- Links a piston to a slide's front coupling; 31 mm travel.
- Datum: front face of the collar ahead of the piston, s 0, forward positive.
- The collar is 4 mm long with a 3.1 mm hole. Behind it the piston has an M3 thread from s -4 to -8.
- The coupling seats at s 44.5 and has an M3 thread 5.5 mm deep.
- A rubber cushion, 1.5 mm thick, sits at s 0. A 3.3 mm bead in its bore, 0.8 mm wide, at its front, must snap on.
- The rod slides in a 4.0 mm guide and a 4 mm lip seal. At home the seal's front is at s 39.1.
- Both ends are tightened to 0.2 N m without marking the sealed surface.
- Push 35 N; pull up to about 80 N at a sudden stop.
- 6,000 yearly, in filtered air.

A sealed sliding surface in air that may be damp suggests stainless. I turn 303 bar, then grind it centreless to 3.95 mm and polish it.

The shoulders are 44.5 mm apart, with M3 ends of 8 mm at the rear, threaded for the last 4.8 mm, and 4.5 mm in front. The front thread starts with a 2.3 mm relief so the coupling seats fully. That is the weakest section: tightening to 0.2 N m pulls it with about 333 N, or 80 MPa on 4.15 mm², and the 80 N stop is well below that preload.

Spanner flats, 3.5 mm across, lie at the front end. With their run-out they begin at s 40.1, 1 mm ahead of the seal at home, so the seal never rides over them in use. At assembly it must pass them once, over a thin sleeve that covers the thread and flats and spares its lip. A 0.9 mm groove holds the cushion's bead. The front shoulder has a slender lead-in for the seal.

CAD program (CadQuery, mm):

```python
"""Rod. From its rear shoulder."""

import math
import cadquery as cq

M3_D, M3_PITCH = 3, 0.5
SIDES = (-1, 1)
ROD_D, ROD_PLAY, ROD_L = 4, 0.05, 44.5  # between its shoulders
ROD_NOSE = 4.5
ROD_TAIL = 8
ROD_NECK_D, ROD_NECK_W = 2.3, 1.1  # thread relief
ROD_LEAD = 0.2  # 30 degree lead-in for the rod seal
ROD_AF, ROD_FLAT_L, ROD_FLAT_R = 3.5, 3.5, 2  # spanner flats, on the end that stays ahead of the rod seal
ROD_BUMPER_T = 1.5
BEAD_D = 3.3
BEAD_GROOVE_W = 0.9

r, end, tip = (ROD_D - ROD_PLAY) / 2, ROD_L + ROD_NOSE, M3_D / 2 - 0.7 * M3_PITCH
lead = ROD_LEAD / math.tan(math.radians(30))
rod = (
    cq.Workplane("XZ")
    .polyline([
        (0, -ROD_TAIL), (tip, -ROD_TAIL), (M3_D / 2, 0.7 * M3_PITCH - ROD_TAIL), (M3_D / 2, 0), (r, 0),
        (r, ROD_BUMPER_T - BEAD_GROOVE_W), (BEAD_D / 2, ROD_BUMPER_T - BEAD_GROOVE_W),
        (BEAD_D / 2, ROD_BUMPER_T), (r, ROD_BUMPER_T),
        (r, ROD_L - lead), (r - ROD_LEAD, ROD_L),
        (ROD_NECK_D / 2, ROD_L), (ROD_NECK_D / 2, ROD_L + ROD_NECK_W), (M3_D / 2, ROD_L + ROD_NECK_W),
        (M3_D / 2, end - 0.7 * M3_PITCH), (tip, end), (0, end)])
    .close()
    .revolve(360, (0, 0, 0), (0, 1, 0))
)
flats = (
    cq.Workplane("XZ")
    .pushPoints([(s * (ROD_AF / 2 + ROD_FLAT_R), ROD_L) for s in SIDES])
    .slot2D(2 * ROD_FLAT_L + 2 * ROD_FLAT_R, 2 * ROD_FLAT_R, 90)
    .extrude(ROD_D, both=True)
)

result = rod.cut(flats)
```
